Please design the metal core of a prosthetic fingertip: hinged at one end, covered by a soft pad at the other.

Origin on the hinge axis, y along it, x outward, z to the grip side. The link lies between ears 9.2 mm apart. It is pressed onto a pulley's 5.03 mm hub, between the pulley's face at y = −1.3 and a loose arbor's at y = 1.2. Two 1.5 mm dowels from the pulley turn it, at x, z = (−3.85, 0) and (2.65, −2.65).

In the open finger, x stands 15° above the base link's line, and the link must stop on a flat lip 5.4 mm below the axis, parallel to that line. A 0.6 mm spring leg arrives at y = 1.7, z = −3.7 where x = 7, rising 9°.

The pad starts at x = 8, runs 38 mm at 24° toward the grip, and is 12 mm wide or more. It must pull off by hand, but not in use. Worst load: 80 N backward, 32 mm along the pad. 200 a year.

The 80 N load sets the sections. At the root of the blade, 80 × 32 = 2,560 N mm on 7 × 5 mm gives 88 MPa; where the 2.5 mm thick eye meets the collar, its 9.7 mm height keeps the stress to about 70 MPa. Titanium grade 2 yields at 275 MPa, and saves weight at the end of the finger. The link is milled and tumbled.

The eye is 2.5 mm thick to fill the space between pulley and arbor, with a 5 mm reamed bore and two 1.55 mm holes for the dowels. A heel below it, cut back by 15°, lies flat on the lip in the open finger. Its front runs up inside the collar. If it tapered straight from its toe to the axis, a three-cornered hole of 0.5 × 0.4 mm would be left right through the eye, where heel and collar meet at x = 6, z = −4.9, and no cutter can mill that.

A collar 8.8 mm wide closes the gap between the ears, backs the pad's end and takes the spring's leg in a 0.8 mm hole. From it the blade runs 35 mm at 24°, with a gusset at its root. Its back tapers to a round nose, so the pad slides on easily. Two notches, 0.6 mm deep on opposite faces, hold the pad.

The part in CadQuery (millimetres):

```python
"""Finger tip link."""

import math
import cadquery as cq

PLAY = 0.2  # between faces that turn on each other
FINGER_TIP_SET = 15
CAVITY_W = 9.2
LIP_TOP = -5.4
HUB_D = 5
KEY_AT = (-3.85, 0)
KEY_SEAT = 1.55
HEAD_R, HEAD_FROM, HEAD_TO = 5.2, -1.3, 1.2  # the tip link's eye
COLLAR_FROM, COLLAR_T, COLLAR_TOP, GUSSET = 8, 2, 4.7, 4.2
STEM_ANGLE, STEM_W, STEM_T, STEM_LENGTH, STEM_TAPER, STEM_NOSE_R = 24, 7, 5, 35, 22, 1.4
BEADS_AT, BEAD_R, BEAD_DEPTH = (19.8, 30.8), 1.8, 0.6  # two beads in the pad snap into notches of the stem
TIP_SPRING_WIRE = 0.6
TIP_SPRING_R = 4.7
TIP_SPRING_Y = 4.2
TIP_SPRING_PITCH = 0.62
TIP_SPRING_COILS = 4
TIP_SPRING_SLOPE = -5
TIP_SPRING_LEAVES = 24
TIP_SPRING_WRAP = TIP_SPRING_COILS * 360 + TIP_SPRING_SLOPE + TIP_SPRING_LEAVES


def polar(r, degrees):
    return r * math.cos(math.radians(degrees)), r * math.sin(math.radians(degrees))


EYE_PIN_AT = polar(3.75, -45)  # the second dowel from the pulley


def block(xs, ys, zs):
    return cq.Workplane("XY", origin=(xs[0], ys[0], zs[0])).box(
        xs[1] - xs[0], ys[1] - ys[0], zs[1] - zs[0], centered=False
    )


def stem():
    along = polar(1, STEM_ANGLE)
    # local y points down, towards the pad's underside
    side = cq.Workplane(cq.Plane(origin=(COLLAR_FROM, 0, 0), xDir=(along[0], 0, along[1]), normal=(0, 1, 0)))
    half = STEM_T / 2
    foot = half * math.tan(math.radians(STEM_ANGLE))  # the stem starts on the collar's face
    nose = (STEM_LENGTH - STEM_NOSE_R, STEM_NOSE_R - half)
    tip = polar(STEM_NOSE_R, 79)
    bar = (
        side.moveTo(foot, -half)
        .lineTo(nose[0], -half)
        .threePointArc((STEM_LENGTH, nose[1]), (nose[0] + tip[0], nose[1] + tip[1]))
        .lineTo(STEM_TAPER, half)
        .lineTo(-foot, half)
        .close()
        .extrude(STEM_W / 2, both=True)
    )
    notches = (
        side.pushPoints([(at, way * (half + BEAD_R - BEAD_DEPTH)) for at, way in zip(BEADS_AT, (1, -1))])
        .circle(BEAD_R)
        .extrude(STEM_W, both=True)
    )
    # gusset at the collar
    gusset = block((COLLAR_FROM, COLLAR_FROM + STEM_T - 3), (-STEM_W / 2, STEM_W / 2), (0, GUSSET)) if False else block(
        (COLLAR_FROM, COLLAR_FROM + STEM_T), (-STEM_W / 2, STEM_W / 2), (0, GUSSET)
    )
    return bar.cut(notches).union(gusset)


side = cq.Workplane("XZ", origin=(0, HEAD_TO, 0))  # a digit seen from the side
head_t = HEAD_TO - HEAD_FROM

eye = side.circle(HEAD_R).extrude(head_t)
web = block(
    (0, COLLAR_FROM - COLLAR_T),
    (HEAD_FROM, HEAD_TO),
    (PLAY - COLLAR_TOP, COLLAR_TOP - PLAY),
)
# heel, on the base link's lip; its front lies inside the collar, so that no hole is left between them
heel = (
    side.polyline([(0, 0), (0, -HEAD_R), (2.5, LIP_TOP), (5, LIP_TOP), (7.3, -3.3), (7.3, 0)])
    .close()
    .extrude(head_t)
    .rotate((0, 0, 0), (0, 1, 0), FINGER_TIP_SET)
)
collar = block(
    (COLLAR_FROM - COLLAR_T, COLLAR_FROM),
    (PLAY - CAVITY_W / 2, CAVITY_W / 2 - PLAY),
    (-HEAD_R, COLLAR_TOP),
)

# hub and dowels
pins = (
    side.circle(HUB_D / 2)
    .pushPoints([KEY_AT, EYE_PIN_AT])
    .circle(KEY_SEAT / 2)
    .extrude(head_t + 0.3)
)

# the spring's leg, through the collar
c, s = polar(1, TIP_SPRING_LEAVES - FINGER_TIP_SET)
leg_at = (
    3 * c + TIP_SPRING_R * s,
    TIP_SPRING_Y - TIP_SPRING_PITCH * TIP_SPRING_WRAP / 360,
    3 * s - TIP_SPRING_R * c,
)
leg = (
    cq.Workplane(cq.Plane(origin=leg_at, xDir=(0, 1, 0), normal=(c, 0, s)))
    .circle((TIP_SPRING_WIRE + 0.2) / 2)
    .extrude(6.4)
)

result = eye.union(web).union(heel).union(collar).union(stem()).cut(pins).cut(leg)
```
